Close the top of an upright 40 mm air cylinder. The lid lies in a round recess, 60.5 mm across and 3 mm deep, and must end flush with the top. The recess floor is the datum; it has four M4 threads on a 35 mm square.

Five spring pairs, 10 mm across with 0.3 mm of play to each side, stand on a 10.1 mm radius round the axis. They push up with 151 N, and with 275 N when the piston is raised. Their feet are 13.6 mm below the datum with the piston down, and they need 15.4 mm of length there.

The piston is 39.9 mm across, and this part also stops it at the top. At 6 bar, springs and piston together push with 754 N. The room underneath is vented, so no seal is needed. Oil splashes the outside. 200 a year.

The springs need 1.8 mm more length than the datum gives, so the underside has a seat 1.8 mm deep. It is 32 mm across: the springs reach 15.4 mm from the axis with their play, and the seat's flat floor reaches 15.5. Being round, it takes the springs at any clocking.

The ring left outside the seat stops the piston. At 6 bar it takes 754 − 275 = 479 N between 33 and 39.9 mm across, about 1.2 MPa.

Only 1.2 mm of metal remains over the seat. That is the price of a flush lid, and its bulge should be measured at 6 bar. The disc is 60 mm across and 3 mm thick, turned from 6061-T6 bar. The four screw holes are countersunk to 8.4 mm so that the heads don't stand proud.

The model, in CadQuery:

```python
"""Cover."""

import cadquery as cq

lead = 0.5
clear_hole = {4: 4.5, 5: 5.5, 8: 9}
cover_d = 60
cover_chamfer = 0.3
cover_screw_pitch, cover_screw_d = 35, 4
cover_sink_d = 8.4
cover_t = 3
spring_seat_d, spring_seat_depth, spring_seat_r = 32, 1.8, 0.5  # the lock springs' seat in its underside; the ring round it stops the piston

spring_seat = (
    cq.Workplane("XY")
    .circle(spring_seat_d / 2)
    .extrude(spring_seat_depth)
    .faces(">Z")
    .edges()
    .fillet(spring_seat_r)
)

cover = (
    cq.Workplane("XY")
    .circle(cover_d / 2)
    .extrude(cover_t)
    .edges("%CIRCLE")
    .chamfer(cover_chamfer)
    .cut(spring_seat)
    .faces("<Z")
    .edges(cq.selectors.RadiusNthSelector(0))
    .chamfer(lead)
    .faces(">Z")
    .workplane(origin=(0, 0, cover_t))
    .rarray(cover_screw_pitch, cover_screw_pitch, 2, 2)
    .cskHole(clear_hole[cover_screw_d], cover_sink_d, 90)
)

result = cover
```
